Close the rear of a 65.5 mm underwater motor pod and bring its lead out. The datum is the seam with the bearing plate, positive toward the motor.

The plate offers a 55 mm bore, 12 mm deep. Four M3 screws come through it from the motor side on a 29 mm circle, at 45°, 135°, 225° and 315°; their tips reach −6 mm. A 3 mm dowel at 45°, 21 mm off centre, reaches −5 mm. A phase plug at 180°, 21.3 mm off centre, ends at +3.7 mm. Its three 2.2 mm cores need room for 50 mm of slack each.

The lead comes in a bought penetrator: M10 × 1.5 thread 9 mm long, 16 mm flange with a face O-ring, and 30 mm from flange face to boot tip. The 8 mm lead then bends at 30 mm radius until it runs square to the pod. All of this must stay within 50 mm behind the seam.

The outside sees salt water at 3.5 MPa. We build 400 a year.

The 50 mm limit settles the lead's exit. Straight back, penetrator and bend would need about 78 mm. A port slanted at 45° through the cap's corner, opposite the plug, needs about 40 mm. It has a 16.5 mm spot face for the O-ring.

The cap is turned from 6061-T6, then milled, and hard anodised against salt. A spigot with two O-ring grooves fits the plate's bore. The screws enter blind M3 holes tapped 10 mm deep, so no screw passes through to the sea.

A domed outside leaves room inside for the cores: a central well 18 mm across, and three 14 mm wide pockets. The pocket floors are thinnest at their outer ends, 2.9 mm. Taken as a clamped strip, that is 3.5 × 14² / (2 × 2.9²) = 41 MPa. The whole cap still needs a pressure test, since the pockets cut into the dome's inner side.

The part in CadQuery (millimetres):

```python
"""End cap. Screwed on from inside the motor chamber, so that the cable's cores are never twisted."""

import math
import cadquery as cq

M3, M3_PITCH = 3, 0.5
POD_D = 65.5
CAP_SEAM = 0.3
CAP_STRAIGHT, CAP_CORNER_R, CAP_DOME_R = 0.4, 8, 62
EDGE = 0.3
LEAD_IN = 0.5
COAT_GROWTH = 0.02
GROOVE_W = 2
GROOVE_DEPTH = 1.2
GROOVES_AT = (1.6, 4.6)
SPIGOT_PLAY = 0.04 + 4 * COAT_GROWTH
SPIGOT_LAND = 8
WINDOW_CLOCKS = (90, 180, 270)  # the pockets' angles from the cable port; the phase plug ends just above the middle one
CAP_SCREWS, CAP_PCD = 4, 29
DOWEL_HOLE_D = 3.1
CAP_DOWEL_R, CAP_DOWEL_CLOCK = 21, 45
CAP_SOCKET_D = 55
CAP_ROOM_D, CAP_FLOOR = 50, 3
CAP_TAP, CAP_DRILL, CAP_DOWEL_DEPTH = 10, 11, 9
CAP_WELL_D, CAP_WELL_FLOOR = 18, -10
CAP_POCKET_W, CAP_POCKET_R, CAP_POCKET_FLOOR = 14, 17.8, -6
PORT_SLANT = 45
PORT_FACE = (19.2, -6.3)  # radius and height of the penetrator's spot face
PORT_SPOT_D, PORT_TAP, PORT_DRILL = 16.5, 14.5, 17.5
PORT_THREAD_D = 10
PORT_PITCH = 1.5
PENETRATOR_L = 16
CAP_CORNER_AT = POD_D / 2 - CAP_CORNER_R
CAP_DOME_ANGLE = math.asin(CAP_CORNER_AT / (CAP_DOME_R - CAP_CORNER_R))
CAP_L = CAP_STRAIGHT + CAP_DOME_R - (CAP_DOME_R - CAP_CORNER_R) * math.cos(CAP_DOME_ANGLE)


def turned(*corners):
    """Turned piece, from the corners of its half section: (diameter, z)."""
    return (
        cq.Workplane("XZ")
        .polyline([(d / 2, z) for d, z in corners])
        .close()
        .revolve(360, (0, 0, 0), (0, 1, 0))
    )


def band(inner_d, outer_d, z, width):
    """Plain ring or groove."""
    return turned((inner_d, z), (outer_d, z), (outer_d, z + width), (inner_d, z + width))


def gland_groove(bore_d, z):
    """Groove for an O-ring that seals in this bore, squeezed 20%."""
    return band(bore_d - 2 * GROOVE_DEPTH, bore_d, z, GROOVE_W)


def polar_place(piece, r, clock, z):
    return piece.translate((r, 0, z)).rotate((0, 0, 0), (0, 0, 1), clock)


def tapped_hole(d, pitch, tap, drill):
    """Blind tapped hole that runs down from z = 0."""
    core = d - pitch
    return turned((0, 0), (d, 0), (d, -tap), (core, -tap), (core, -drill), (0, -drill - 0.18 * core))


spigot_d = CAP_SOCKET_D - SPIGOT_PLAY
blend = (CAP_DOME_R * math.sin(CAP_DOME_ANGLE), CAP_DOME_R * (1 - math.cos(CAP_DOME_ANGLE)) - CAP_L)
cap = (
    cq.Workplane("XZ")
    .moveTo(0, 0)
    .lineTo(POD_D / 2 - CAP_SEAM, 0)
    .lineTo(POD_D / 2, -CAP_SEAM)
    .lineTo(POD_D / 2, -CAP_STRAIGHT)
    .tangentArcPoint(blend, relative=False)
    .tangentArcPoint((0, -CAP_L), relative=False)
    .close()
    .revolve(360, (0, 0, 0), (0, 1, 0))
)
spigot = turned(
    (0, 0),
    (spigot_d, 0),
    (spigot_d, SPIGOT_LAND - LEAD_IN),
    (spigot_d - 2 * LEAD_IN, SPIGOT_LAND),
    (CAP_ROOM_D + 2 * EDGE, SPIGOT_LAND),
    (CAP_ROOM_D, SPIGOT_LAND - EDGE),
    (CAP_ROOM_D, CAP_FLOOR),
    (0, CAP_FLOOR),
)
cap = cap.union(spigot)
for z in GROOVES_AT:
    cap = cap.cut(gland_groove(CAP_SOCKET_D, z))

well = cq.Workplane("XY", origin=(0, 0, CAP_WELL_FLOOR)).circle(CAP_WELL_D / 2).extrude(CAP_FLOOR - CAP_WELL_FLOOR)
cap = cap.cut(well)

# room for the cores' bends and slack
pocket = cq.Workplane("XY").slot2D(CAP_POCKET_R + CAP_POCKET_W, CAP_POCKET_W).extrude(CAP_FLOOR - CAP_POCKET_FLOOR)
for clock in WINDOW_CLOCKS:
    cap = cap.cut(polar_place(pocket, CAP_POCKET_R / 2, clock, CAP_POCKET_FLOOR))

screw_hole = tapped_hole(M3, M3_PITCH, CAP_TAP, CAP_DRILL)
for k in range(CAP_SCREWS):
    cap = cap.cut(polar_place(screw_hole, CAP_PCD / 2, (k + 0.5) * 360 / CAP_SCREWS, CAP_FLOOR))

dowel_hole = cq.Workplane("XY").circle(DOWEL_HOLE_D / 2).extrude(-CAP_DOWEL_DEPTH)
cap = cap.cut(polar_place(dowel_hole, CAP_DOWEL_R, CAP_DOWEL_CLOCK, CAP_FLOOR))

port_hole = tapped_hole(PORT_THREAD_D, PORT_PITCH, PORT_TAP, PORT_DRILL)
port_spot = cq.Workplane("XY").circle(PORT_SPOT_D / 2).extrude(PENETRATOR_L)
port = (
    port_hole.union(port_spot)
    .rotate((0, 0, 0), (0, 1, 0), 180 - PORT_SLANT)
    .translate((PORT_FACE[0], 0, PORT_FACE[1]))
)
cap = cap.cut(port)

result = cap
```
